Wanted: the gear on the input of a hollow reducer that rolls a robot's forearm. The reducer's input face is the datum. From it rises a 42 mm pilot, 7 mm high, and round that are six M4 threads on a 54 circle. A 32 mm cable tube passes through the middle. The driving gear has 39 teeth, module 1.5, 20° pressure angle. Its axis is 64.5 mm away, and its teeth run from 2 below the datum to 17.5 above. Our gear takes 4.5 N·m at up to 2,000 rpm, reverses constantly and runs in grease. Play matters, as it shows at the tool. We hob teeth but can't grind them. One per robot, 400 robots a year.

The centre distance sets the tooth count: 2 × 64.5/1.5 − 39 = 47. On a 35.25 mm pitch radius, 4.5 N·m is 128 N, or about 18 MPa at the root of a 12 mm wide tooth. Strength therefore doesn't size the gear; the pilot and screws do. Between the 4.5 mm screw holes and the tooth roots 4.1 mm remains, and 3.7 toward the bore.

It is a plain ring: 42 mm bore, 73.5 mm outside, 12 mm thick, all of it within the driving gear's width. The screw heads stand on its face inside the root circle.

Tempered 42CrMo4 bar is turned and drilled, then hobbed on the finished bore. The teeth thus run true to the pilot, and no hardening distorts them. Each tooth is thinned by only 0.04 mm.

The part in FreeCAD (millimetres):

```python
"""J4 gear."""

import math
import FreeCAD as App
import Part
from FreeCAD import Vector


def polar(r, angle):
    return Vector(r * math.cos(math.radians(angle)), r * math.sin(math.radians(angle)), 0)


def circle(d, count, start=0):
    return tuple(polar(d / 2, start + 360 * k / count) for k in range(count))


CLEAR = {3: 3.4, 4: 4.5, 5: 5.5, 6: 6.6, 8: 9, 10: 11, 12: 13.5}
LEAD = 0.5
J4_MODULE = 1.5
J4_TEETH = (25, 47)
J4_INPUT_D = 42
J4_GEAR_W = 12
J4_GEAR_BOLTS = circle(54, 6)


def tooth_flank(module, teeth, backlash):
    """Radius and half the tooth's angle along a 20 degree involute, from root to tip."""
    pitch = module * teeth / 2
    base, root, tip = pitch * math.cos(math.radians(20)), pitch - 1.25 * module, pitch + module

    def involute(r):
        a = math.acos(min(base / r, 1))
        return math.tan(a) - a

    def half(r):
        return (math.pi * module / 2 - backlash) / (2 * pitch) + involute(pitch) - involute(r)

    low = max(base, root + 0.35 * module)
    return [(root, half(root) + 0.15 * module / root)] + [(r, half(r)) for r in (low, (low + tip) / 2, tip)]


def gear_sketch(module, teeth):
    edges, flank = [], tooth_flank(module, teeth, BACKLASH)
    for k in range(teeth):
        up, down, onward = (
            [polar(r, 360 * n / teeth + way * math.degrees(a)) for r, a in flank]
            for n, way in ((k, -1), (k, 1), (k + 1, -1))
        )
        edges += [
            Part.LineSegment(up[0], up[1]).toShape(),
            Part.Arc(up[1], up[2], up[3]).toShape(),
            Part.LineSegment(up[3], down[3]).toShape(),
            Part.Arc(down[3], down[2], down[1]).toShape(),
            Part.LineSegment(down[1], down[0]).toShape(),
            Part.LineSegment(down[0], onward[0]).toShape(),
        ]
    return Part.Face(Part.Wire(edges))


BACKLASH = 0.04  # off the thickness of each tooth
J4_TIP = J4_MODULE * (J4_TEETH[1] / 2 + 1)

gear = gear_sketch(J4_MODULE, J4_TEETH[1]).extrude(Vector(0, 0, J4_GEAR_W))

# Chamfer on the tips at the top; the cone's seam lies in a gap between teeth
tips = Part.makeCone(J4_TIP - LEAD + J4_GEAR_W, J4_TIP - LEAD, J4_GEAR_W)
gear = gear.common(tips.rotated(Vector(0, 0, 0), Vector(0, 0, 1), 180 / J4_TEETH[1]))

# Bore, chamfered at the bottom
gear = gear.cut(Part.makeCylinder(J4_INPUT_D / 2, J4_GEAR_W + 2, Vector(0, 0, -1)))
gear = gear.cut(Part.makeCone(J4_INPUT_D / 2 + LEAD, J4_INPUT_D / 2 - LEAD, 2 * LEAD))

# Clearance holes for the M4 bolts
for p in J4_GEAR_BOLTS:
    gear = gear.cut(Part.makeCylinder(CLEAR[4] / 2, J4_GEAR_W + 2, p - Vector(0, 0, 1)))

result = gear
Part.show(result)
```
